In the end cap of a battery tool, two AAA cells lying head to tail must be joined in series. Their axes are 5.3 mm either side of the cap's middle. One presses its plus button, 3.7 mm across, on this part; the other is reached through a coil spring, 4 mm outside in 0.4 mm wire, that is soldered on. Each pushes with 3.3 N. The ABS cap offers a socket of 19.9 x 8.7 mm with 3.7 mm corners, a seat 1.4 mm below its rim with ribs behind both cells, and a window 4.4 mm wide in the middle of each long wall. The part goes in straight from the open side and must stay there when the cells are out. Yearly need: 50,000.

A flat plate is enough, since the seat and ribs behind it take the cells' push. Brass C260, 0.4 mm thick and nickel plated, conducts well and takes solder. With no bends, a three-station die finishes it: pilot, embosses, blank.

The outline of 19.7 x 8.5 mm leaves 0.1 mm a side in the socket. In the middle of each long side a barb, 4 mm wide, stands 0.4 mm out. Over the barbs the plate measures 9.3 mm against an 8.7 mm socket, so the walls spread by 0.3 mm each and close again when the barbs reach the windows. No screw or rivet is needed.

An emboss stands on each cell's axis, 0.5 mm high and 2 mm across its crest. One meets the plus button. The other, 3 mm at its foot, centres the spring's 3.2 mm bore for soldering. As both are alike, the spring can be soldered to either.

CAD program (OpenSCAD, mm):

```openscad
// Cap contact.

$fn = 96;

CELL_Y = 5.3;
STRIP = 0.4;
PIP_D = 2;
PIP_H = 0.5;
LINK_W = 19.7;
LINK_H = 8.5;
LINK_R = 3.6;
BARB_W = 4;
BARB_L = 0.4;
BARB_R = 0.2;
eps = 0.01;

// The embosses that a cell's plus button bears on, or that seat a spring.
// Their flanks run on below z = 0 by eps.
module pips() {
    for (y = [-CELL_Y, CELL_Y])
        translate([0, y, -eps])
            cylinder(h = PIP_H + eps, r1 = PIP_D / 2 + PIP_H + eps, r2 = PIP_D / 2);
}

module rounded_rect(size, r) {
    offset(r = r)
        square([size[0] - 2 * r, size[1] - 2 * r], center = true);
}

module barbs() {
    rounded_rect([LINK_H + 2 * BARB_L, BARB_W], BARB_R);
}

module link() {
    difference() {
        union() {
            linear_extrude(height = STRIP) {
                rounded_rect([LINK_H, LINK_W], LINK_R);
                barbs();
            }
            translate([0, 0, STRIP]) pips();
        }
        pips();
    }
}

link();
```
